One housing holds two robot drives at right angles. From the elbow axis, in the robot's middle plane: x back, y toward the upper arm, z up.

- Elbow reducer: pilot 136, flange 159, sixteen M6 on 148; seat y 47. Its motor carries the input gear: spigot 110, four M8 on 145; seat y −15.
- Roll axis: along x at z 155. Gear pilot 116, twelve M5 on 132, seat x −98. Bearing 150 × 16, up to 0.1 mm narrow, front at x −148.15; its retainer has twelve screws on 159 and must clamp it.
- Roll motor's plate: M5 at y ±43, z 221 and 257, seat x −37.
- Junction box through the +y wall: body 88 × 44, at x 40, z 175.
- Stop buffers, M8 studs, pushed upward: 40 mm at (−89, 134, 78), 32 mm at (103, 84, 73).

Elbow peak 1,029 N m. Dust outside; keep it light. 300 a year.

Two crossing bores and a motor room make a hollow shape, so this is an A356 sand casting with two cores, treated to T6 and machined from all six sides.

The elbow motor carries the reducer's input gear, so those two seats are bored in line. The roll gear and its bearing are the second pair. The bearing's seat is 15.85 mm deep, within ±0.025, so a ring that is 0.1 narrow still stands 0.025 proud for the retainer.

The barrel is 180 mm outside. That leaves 15 mm round the bearing for the retainer's M4 threads; the motor room's side walls are 10. A square hood rises 128 mm above the roll axis to cover the motor, with a hatch of 90 × 124 in its top.

The motor plate stands on four posts, 16 mm thick and 32 long. A 13 mm web joins each upper post to the one below and ends 5 mm short of the plate. Cast anvils carry the buffers.

The model, in build123d:

```python
"""Elbow housing."""

import functools
import math
from typing import NamedTuple
from build123d import *

UPPER_ARM = 730
ELBOW_OFFSET = 155
J4_AT = (0, ELBOW_OFFSET)
DRAFT = 1
EDGE = 0.5
TIGHT = 0.02
PITCH = {3: 0.5, 4: 0.7, 5: 0.8, 6: 1, 8: 1.25, 10: 1.5, 12: 1.75, 20: 2.5}
TAP_DRILL = {3: 2.5, 4: 3.3, 5: 4.2, 6: 5, 8: 6.8, 10: 8.5, 12: 10.2, 20: 17.5}
DOWEL_D = 6
ZERO_PIN, SMALL_ZERO_PIN, ZERO_DEPTH = 6, 4, 10  # at each axis's zero, a setting pin goes through a reamed hole in one link into the next
PLUG_M = 10
PLUG_PITCH = 1
PORT_THREAD = 13
PORT_CONE = 16


def polar(radius, angle, centre=(0, 0)):
    return centre[0] + radius * math.cos(math.radians(angle)), centre[1] + radius * math.sin(math.radians(angle))


def circle(pcd, count, centre=(0, 0), start=0.5):
    """A bolt circle that starts half a pitch off its first axis."""
    return [polar(pcd / 2, (k + start) * 360 / count, centre) for k in range(count)]


def corners(a, b, centre=(0, 0)):
    return [(centre[0] + i * a / 2, centre[1] + j * b / 2) for i, j in ((1, 1), (-1, 1), (-1, -1), (1, -1))]


def shifted(points, centre):
    return [(a + centre[0], b + centre[1]) for a, b in points]


BIG_FRAME = 130
BIG_SPIGOT = 110
BIG_PCD = 145
SMALL_SHOULDER = 4


class Cycloid(NamedTuple):
    """A cycloidal reducer. Depths run back from the carrier's face."""

    flange_d: float
    pilot_d: float
    carrier_d: float
    bore: float
    length: float
    flange: tuple
    seal_depth: float
    case_bolts: list
    case_m: int
    carrier_bolts: list
    carrier_m: int
    dowel: list
    face_seal_d: float


J3_GEAR = Cycloid(159, 136, 118, 41, 65, (23, 43), 53, circle(148, 16), 6, circle(90, 8), 10, [(-45, 0)], 50)  # size 42N
J3_RANGE = (-75, 110)
OVERRUN = 1.5  # J2 and J3 touch their buffers this far beyond their ranges
J3_DOWN_PAD = (40, 16, 8)
J3_UP_PAD = (32, 16, 8)
J3_LANDING = 67
LANDING_Y = 134
EARTH_DEPTH = 13.5
EARTH_BOSS_D = 16
ARM_R = (116, 87)
ARM_FLANK_R = 2300
STOP_LUGS = ((152, 30, 39), (UPPER_ARM - 123, 56, 30))  # along the arm, how far each reaches in, and its buttress ahead of the arm's middle
STOP_LUG_FACE = 14
LUG_PIN_IN = 12
J3_FACE = 90
CHEEK_R, CHEEK_Y, CHEEK_FRONT, CHEEK_BACK, J3_MOTOR_Y = 104, (-13, 82), (-128, 115), 86, -15
CHEEK_POCKET, CHEEK_POCKET_DEPTH = [(-108, 65), (-74, 65), (-74, 52), (-92, -10)], 12
BARREL_D, BARREL_X, BARREL_WALL, BARREL_WEB = 180, (-148, 112), 10, -80
HOOD_X, HOOD_TOP, HOOD_ROUND, HOOD_WALL = -78, 128, 14, 8
RAMP_X, RAMP_W = -136, 44  # a broad rib from the barrel up to the hood
HATCH = (90, 124)
HATCH_X = -6
TOP_BOLTS = corners(110, 152)
REAR_BOLTS = [(side * 85, z) for side in (-1, 1) for z in (4, 66)] + [(side * 60, 123) for side in (-1, 1)] + [polar(85, a) for a in (-45, -90, -135)]
JUNCTION, JUNCTION_AT, JUNCTION_FLANGE, JUNCTION_BOLTS, SIDE_PAD_Y = (88, 44), (40, 20), (112, 66, 4), corners(102, 56), 93  # the junction box in the far wall
J3_PORTS, J3_PORT_Y, ELBOW_EARTH_X, ELBOW_EARTH = (0, -70), 14, 102, (69, 70)
J4_SEAT = -98
J4_FLANGE = (142, 14)
J4_PILOT = 116
J4_CASE_BOLTS = circle(132, 12)
J4_BEARING = (120, 150, 16)
NIP = 0.15
J4_BEARING_X = BARREL_X[0] - NIP
RETAINER_PCD = 159
RETAINER_BOLTS, J4_ZERO = circle(RETAINER_PCD, 12), [polar(RETAINER_PCD / 2, 60)]
J4_PULLEY_X = -66
J4_CENTRES = 84
POST_WEB_T, POST_WEB_SHORT = 13, 5  # a web joins each pair of the J4 motor's posts, and ends short of their faces
PULLEY_W = 13
PULLEY_HUB = (30, 17)
BELT_REACH = SMALL_SHOULDER + PULLEY_HUB[1] + PULLEY_W / 2  # from a motor's face to the middle of its belt
J4_BELT_X = J4_PULLEY_X + PULLEY_W / 2
J4_MOTOR_X = J4_BELT_X + BELT_REACH
MOTOR_PLATE_T = 5
SLOTS = corners(36, 86)
WAYS = {"+X": (1, 0, 0), "-X": (-1, 0, 0), "+Y": (0, 1, 0), "-Y": (0, -1, 0), "+Z": (0, 0, 1), "-Z": (0, 0, -1)}


def point(way, level, at=(0, 0)):
    """level is the coordinate along way's axis; at gives the other two in the order x, y, z."""
    xyz = list(at)
    xyz.insert("XYZ".index(way[1]), level)
    return Vector(*xyz)


def spot(way, level, at=(0, 0)):
    """A place on a face, with z out of the face."""
    return Plane(point(way, level, at), (0, 1, 0) if way[1] == "X" else (1, 0, 0), WAYS[way]).location


def spots(way, level, pattern):
    return [spot(way, level, at) for at in pattern]


def side_plane(y):
    return Plane.XZ.offset(-y)


def broken(profile, edge=EDGE):
    """A closed profile of (diameter, z), anticlockwise, with its outside corners chamfered. A third number is that corner's own chamfer."""
    out = []
    for k, (d, z, *own) in enumerate(profile):
        here = Vector(d / 2, z)
        before, after = (Vector(p[0] / 2, p[1]) - here for p in (profile[k - 1], profile[(k + 1) % len(profile)]))
        size = own[0] if own else edge
        if d and size and after.normalized().cross(before.normalized()).Z > 0.9:
            out += [(2 * p.X, p.Y) for p in (here + before.normalized() * size, here + after.normalized() * size)]
        else:
            out.append((d, z))
    return out


def outline(points, plane=Plane.XY, radius=0):
    with BuildSketch(plane) as sketch:
        Polygon(*points, align=None)
        if radius:
            fillet(sketch.vertices(), radius)
    return sketch.sketch


def section(profile, edge=EDGE):
    """The half section of a turned piece."""
    return outline([(d / 2, z) for d, z in broken(profile, edge)], Plane.XZ)


def oblong(size, plane, at=(0, 0), radius=0):
    return outline(corners(*size, at), plane, radius)


def disc(d, plane, at=(0, 0)):
    with BuildSketch(plane) as sketch:
        with Locations(at):
            Circle(d / 2)
    return sketch.sketch


def stadium(radius, length, plane, at=(0, 0)):
    with BuildSketch(plane) as sketch:
        with Locations(at):
            SlotCenterToCenter(length, 2 * radius)
    return sketch.sketch


def drawn(sketch, near, far):
    """A sketch on the parting plane y = 0, drawn with draft to y = near and y = far."""
    with BuildPart() as part:
        extrude(sketch, -near, dir=(0, -1, 0), taper=DRAFT)
        extrude(sketch, far, dir=(0, 1, 0), taper=DRAFT)
    return part.part


def blend(part, radius, *places):
    """Fillets the edge that lies nearest to each place."""
    fillet([min(part.edges(), key=lambda edge: (edge @ 0.5 - Vector(place)).length) for place in places], radius)


class Holes(NamedTuple):
    """A pattern of holes, drilled from the side way into the face at level."""

    way: str
    level: float
    at: list
    d: float
    depth: float
    kind: str = "drill"  # or "tap", "ream"
    through: bool = False
    sink: tuple = ()  # counterbore: diameter, depth
    fine: float = 0  # the pitch of a fine thread
    run: float = 0  # the tap drill runs on to this depth
    cone: float = 0  # diameter of a countersink
    frame: Location = Location()  # of a hole that stands at a slant

    @property
    def pitch(self):
        return self.fine or PITCH[self.d]

    @property
    def places(self):
        return [self.frame * place for place in spots(self.way, self.level, self.at)]


class Bore(NamedTuple):
    """A machined round seat, from the face at level down to floor."""

    way: str
    level: float
    floor: float
    d: float
    at: tuple = (0, 0)
    lead: float = EDGE
    island: float = 0  # diameter of a boss that stays in its middle


def tapped(way, level, at, m, depth, through=False):
    return Holes(way, level, at, m, depth, "tap", through)


def reamed(way, level, at, depth, d=DOWEL_D, through=False, tight=False):
    return Holes(way, level, at, d - TIGHT * tight, depth, "ream", through)


ONE_HOLE = ("+Z", 0, [(0, 0)])


def radial(radius, angle, y, centre=(0, 0)):
    """A place on a round face whose axis lies along y."""
    return Plane(point("+Y", y, polar(radius, angle, centre)), (0, 1, 0), point("+Y", 0, polar(1, angle))).location


def port(place, run, cone=0):
    """A grease port at the mouth of a long passage."""
    return tapped(*ONE_HOLE, PLUG_M, PORT_THREAD)._replace(fine=PLUG_PITCH, run=run, cone=cone, frame=place)


def zero_hole(place):
    return reamed(*ONE_HOLE, ZERO_DEPTH, ZERO_PIN)._replace(frame=place)


def pilot_drill(holes):
    """Diameter and full-diameter depth of the drill that goes first."""
    if holes.kind == "tap":
        return holes.d - holes.fine if holes.fine else TAP_DRILL[holes.d], max(holes.run, holes.depth + 2.5 * holes.pitch)
    return (round(holes.d - 0.2, 1), holes.depth + 1) if holes.kind == "ream" else (holes.d, holes.depth)


def sink_holes(d, depth):
    Cylinder(d / 2, depth, align=(Align.CENTER, Align.CENTER, Align.MAX), mode=Mode.SUBTRACT)


def drill(*patterns):
    for holes in patterns:
        with Locations(*holes.places):
            sink_holes(holes.d, holes.depth)
            if holes.kind != "drill" and not holes.through:
                sink_holes(*pilot_drill(holes))
            if holes.sink:
                sink_holes(*holes.sink)
            if holes.cone:
                Cone(0, holes.cone / 2, holes.cone / 2, align=(Align.CENTER, Align.CENTER, Align.MAX), mode=Mode.SUBTRACT)


def bore(*seats):
    for seat in seats:
        depth, place = abs(seat.level - seat.floor), spot(seat.way, seat.level, seat.at)
        mouth = [(seat.d, -seat.lead), (seat.d + 2 * seat.lead, 0)] if seat.lead else [(seat.d, 0)]
        revolve(place * section([(seat.island, -depth), (seat.d, -depth), *mouth, (seat.island, 0)], 0), Axis(place), mode=Mode.SUBTRACT)


FLANK_Z = ((ARM_FLANK_R + ARM_R[0]) ** 2 - (ARM_FLANK_R + ARM_R[1]) ** 2 + UPPER_ARM**2) / (2 * UPPER_ARM)
FLANK_CENTRE = Vector(math.sqrt((ARM_FLANK_R + ARM_R[0]) ** 2 - FLANK_Z**2), FLANK_Z)  # of the upper arm's hollow flank
BUFFER_STUD, ANVIL_RIM = 16, 2


class Stop(NamedTuple):
    """A buffer on a cast anvil: the middle of its seat, and the way the arm pushes on it."""

    at: tuple
    y: float
    push: float
    pad: tuple

    @property
    def seat(self):
        """It has the anvil's draft."""
        return Plane(point("+Y", self.y, self.at), z_dir=point("+Y", math.tan(math.radians(DRAFT)), polar(-1, self.push))).location

    @property
    def stud(self):
        return tapped(*ONE_HOLE, self.pad[2], BUFFER_STUD + 3)._replace(frame=self.seat)


def stop(axis, arm_angle, side, along, across, y, pad, tilt=0):
    """The arm stands at arm_angle and turns toward side; its face lies along and across from the joint's axis."""
    push = arm_angle + side * (90 - tilt)
    return Stop(polar(pad[1], push, polar(across, arm_angle + side * 90, polar(along, arm_angle, axis))), y, push, pad)


def flank_stop(axis, arm_angle, side, along, to_waist, pad):
    tilt = math.asin((to_waist - along) / ARM_FLANK_R)
    return stop(axis, arm_angle, side, along, FLANK_CENTRE.X - ARM_FLANK_R * math.cos(tilt), LANDING_Y, pad, math.degrees(tilt))


def anvil_outline(stop, root, depth, lean=0):
    """At y = root; its sides run back from the seat at lean to the push."""
    middle = polar((root - stop.y) * math.tan(math.radians(DRAFT)), stop.push, stop.at)
    face = [polar(stop.pad[0] / 2 + ANVIL_RIM, stop.push + side * 90, middle) for side in (1, -1)]
    return face + [polar(depth, stop.push + lean, corner) for corner in face[::-1]]


def anvil(stop, root, depth, lean=0):
    extrude(outline(anvil_outline(stop, root, depth, lean), side_plane(root), 3), stop.y + stop.pad[0] / 2 + ANVIL_RIM - root, dir=(0, 1, 0), taper=DRAFT)


J3_DOWN = flank_stop((0, 0), 270 + J3_RANGE[0] - OVERRUN, -1, J3_LANDING, UPPER_ARM - FLANK_Z, J3_DOWN_PAD)
J3_UP = stop((0, 0), 270 + J3_RANGE[1] + OVERRUN, 1, UPPER_ARM - STOP_LUGS[1][0], STOP_LUG_FACE, CHEEK_Y[1] + 2, J3_UP_PAD)
PORT_RUN = 46
J3_SEAT = J3_FACE - J3_GEAR.flange[1]
HOOD_Z = ELBOW_OFFSET + HOOD_TOP
J4_PLATE_X = J4_MOTOR_X - MOTOR_PLATE_T
J4_SLOTS = [(y, J4_CENTRES + z) for z, y in SLOTS]
J4_SHOULDER = J4_BEARING_X + J4_BEARING[2]
SIDE_PAD_AT = shifted([JUNCTION_AT], J4_AT)[0]
ELBOW_BORES = {
    "J3 flange room": Bore("+Y", CHEEK_Y[1], J3_SEAT, J3_GEAR.flange_d + 3),
    "J3 case seat": Bore("+Y", J3_SEAT, J3_FACE - J3_GEAR.length - 1, J3_GEAR.pilot_d, lead=1),
    "J3 motor seat": Bore("-Y", J3_MOTOR_Y, J3_MOTOR_Y + 22, BIG_SPIGOT, lead=1),
    "J4 bearing seat": Bore("-X", BARREL_X[0], J4_SHOULDER, J4_BEARING[1], J4_AT),
    "J4 flange room": Bore("-X", J4_SHOULDER, J4_SEAT, J4_FLANGE[0] + 2, J4_AT),
    "J4 case seat": Bore("-X", J4_SEAT, BARREL_WEB, J4_PILOT, J4_AT),
    "earth seat": Bore("+X", ELBOW_EARTH_X + 2, ELBOW_EARTH_X, EARTH_BOSS_D + 4, shifted([ELBOW_EARTH], J4_AT)[0], 0),
}
ELBOW_HOLES = {
    "J3 case screws": tapped("+Y", J3_SEAT, J3_GEAR.case_bolts, 6, 17),
    "junction box screws": tapped("+Y", SIDE_PAD_Y, shifted(JUNCTION_BOLTS, SIDE_PAD_AT), 4, SIDE_PAD_Y - BARREL_D / 2 + BARREL_WALL + 1, True),
    "J3 motor screws": tapped("-Y", J3_MOTOR_Y, circle(BIG_PCD, 4), 8, 20),
    "J4 case screws": tapped("-X", J4_SEAT, shifted(J4_CASE_BOLTS, J4_AT), 5, 12.5),
    "motor plate screws": tapped("+X", J4_PLATE_X, shifted(J4_SLOTS, J4_AT), 5, 13),
    "earth screw": tapped("+X", ELBOW_EARTH_X, shifted([ELBOW_EARTH], J4_AT), 6, EARTH_DEPTH),
    "rear cover screws": tapped("+X", BARREL_X[1], shifted(REAR_BOLTS, J4_AT), 4, 9),
    "top cover screws": tapped("+Z", HOOD_Z, shifted(TOP_BOLTS, (HATCH_X, 0)), 6, 2 * BARREL_WALL, True),
    "retainer screws": tapped("-X", BARREL_X[0], shifted(RETAINER_BOLTS, J4_AT), 4, 12.5),
    "J4 zero hole": reamed("-X", BARREL_X[0], shifted(J4_ZERO, J4_AT), ZERO_DEPTH, SMALL_ZERO_PIN),
    **{f"J3 port {k}": port(radial(CHEEK_R, angle, J3_PORT_Y), PORT_RUN, PORT_CONE) for k, angle in enumerate(J3_PORTS, 1)},
    "J3 zero hole": zero_hole(radial(CHEEK_R, 270, STOP_LUGS[1][1] + LUG_PIN_IN)),
    "lower buffer": J3_DOWN.stud,
    "upper buffer": J3_UP.stud,
}


def hood_outline(inset, plane):
    """The housing's cross section, about the J4 axis: half round below, square above."""
    r, top = BARREL_D / 2 - inset, HOOD_TOP - inset
    with BuildSketch(plane) as sketch:
        with BuildLine():
            ThreePointArc((-r, 0), (0, -r), (r, 0))
            Polyline((r, 0), (r, top), (-r, top), (-r, 0))
        make_face()
        fillet(sketch.vertices().group_by(Axis.Y)[-1], 8)
    return sketch.sketch


def hood_plan(inset):
    """From above: the front has draft and round corners."""
    front, r = HOOD_X + inset, BARREL_D / 2 - inset + 0.5
    half = [(front + 2, r), (BARREL_X[1], r)]
    with BuildSketch() as sketch:
        Polygon((front, 0), *[(x, -y) for x, y in half], *half[::-1], align=None)
        fillet(sketch.vertices().group_by(Axis.X)[1], HOOD_ROUND - inset)
    return sketch.sketch


def junction_window():
    return oblong([side + 4 for side in JUNCTION], side_plane(SIDE_PAD_Y), SIDE_PAD_AT, 4)


def barrel_plane(x):
    return Plane(point("+X", x, J4_AT), (0, 1, 0), (1, 0, 0))


@functools.cache
def elbow_body():
    front, back = BARREL_X
    r = BARREL_D / 2
    reach = math.hypot(*CHEEK_FRONT)
    touch = polar(CHEEK_R, math.degrees(math.atan2(CHEEK_FRONT[1], CHEEK_FRONT[0]) + math.acos(CHEEK_R / reach)))
    heel = (CHEEK_BACK, math.sqrt(CHEEK_R**2 - CHEEK_BACK**2))
    with BuildSketch(Plane.XZ) as cheek:
        with BuildLine():
            ThreePointArc(touch, (0, -CHEEK_R), heel)
            Polyline(heel, (CHEEK_BACK, ELBOW_OFFSET - 12), (CHEEK_FRONT[0], ELBOW_OFFSET - 12), CHEEK_FRONT, touch)
        make_face()
    with BuildPart() as lobe:
        add(drawn(cheek.sketch, *CHEEK_Y))
        fillet([e for side in (0, -1) for e in lobe.edges().group_by(Axis.Y)[side] if e.center().Z < ELBOW_OFFSET - 13], 3)
    ramp = [(RAMP_X, r - 10), (HOOD_X + 4, r - 10), (HOOD_X + 4, HOOD_TOP), (RAMP_X, r - 4)]
    with BuildPart() as hood:
        extrude(hood_outline(0, barrel_plane(HOOD_X)), back - HOOD_X)
        extrude(hood_plan(0), HOOD_Z, mode=Mode.INTERSECT)
    with BuildPart() as part:
        add(hood.part)
        extrude(oblong((4 * r, 2 * (r - HOOD_ROUND)), Plane.XY), HOOD_Z, mode=Mode.INTERSECT)  # its flat front is blended into the barrel first
        extrude(disc(BARREL_D, barrel_plane(front)), back - front)
        blend(part, 4, *[(HOOD_X, side * r / 2, ELBOW_OFFSET + r - 10) for side in (-1, 1)])
        add(hood.part)
        add(lobe.part)
        extrude(oblong((BIG_FRAME, BIG_FRAME), side_plane(CHEEK_Y[0] + 1), radius=8), CHEEK_Y[0] + 1 - J3_MOTOR_Y)
        extrude(outline(CHEEK_POCKET, side_plane(CHEEK_Y[0]), 4), CHEEK_POCKET_DEPTH, dir=(0, 1, 0), taper=3 * DRAFT, mode=Mode.SUBTRACT)
        add(drawn(outline(shifted(ramp, J4_AT), Plane.XZ), -RAMP_W / 2, RAMP_W / 2))
        extrude(oblong([side + 4 for side in JUNCTION_FLANGE[:2]], side_plane(r - 6), SIDE_PAD_AT, 7), SIDE_PAD_Y - r + 6, dir=(0, 1, 0), taper=3 * DRAFT)
        anvil(J3_DOWN, r - 30, 50)
        anvil(J3_UP, 0, 40)
        split(bisect_by=Plane.YZ.offset(back), keep=Keep.BOTTOM)
    return part.part


@functools.cache
def elbow_room():
    r = BARREL_D / 2 - BARREL_WALL
    with BuildPart() as barrel:
        extrude(hood_outline(BARREL_WALL, barrel_plane(BARREL_WEB)), BARREL_X[1] - BARREL_WEB)
        extrude(hood_plan(HOOD_WALL), HOOD_Z, mode=Mode.INTERSECT)
        extrude(disc(2 * r - 16, barrel_plane(BARREL_WEB)), 2 * BARREL_WALL)
        extrude(junction_window(), 2 * BARREL_WALL)
        extrude(oblong(HATCH, Plane.XY.offset(HOOD_Z), (HATCH_X, 0), 12), -20)
        for y, z in J4_SLOTS:  # posts for the J4 motor plate
            extrude(disc(16, barrel_plane(J4_PLATE_X), (y, z)), BARREL_WEB - J4_PLATE_X, mode=Mode.SUBTRACT)
            if z > J4_CENTRES:
                extrude(oblong((POST_WEB_T, 2 * (z - J4_CENTRES)), barrel_plane(BARREL_WEB), (y, J4_CENTRES)), J4_PLATE_X - POST_WEB_SHORT - BARREL_WEB, mode=Mode.SUBTRACT)
        extrude(stadium(EARTH_BOSS_D / 2, 14, barrel_plane(ELBOW_EARTH_X + 2), (ELBOW_EARTH[0] + 7, ELBOW_EARTH[1])), -24, mode=Mode.SUBTRACT)
    with BuildPart() as gears:
        extrude(disc(J3_GEAR.pilot_d - 8, side_plane(J3_SEAT)), J3_SEAT - J3_MOTOR_Y - 22)
    return barrel.part, gears.part


with BuildPart() as part:
    add(elbow_body())
    add(elbow_room(), mode=Mode.SUBTRACT)
    bore(*ELBOW_BORES.values())
    drill(*ELBOW_HOLES.values())

result = part.part
```
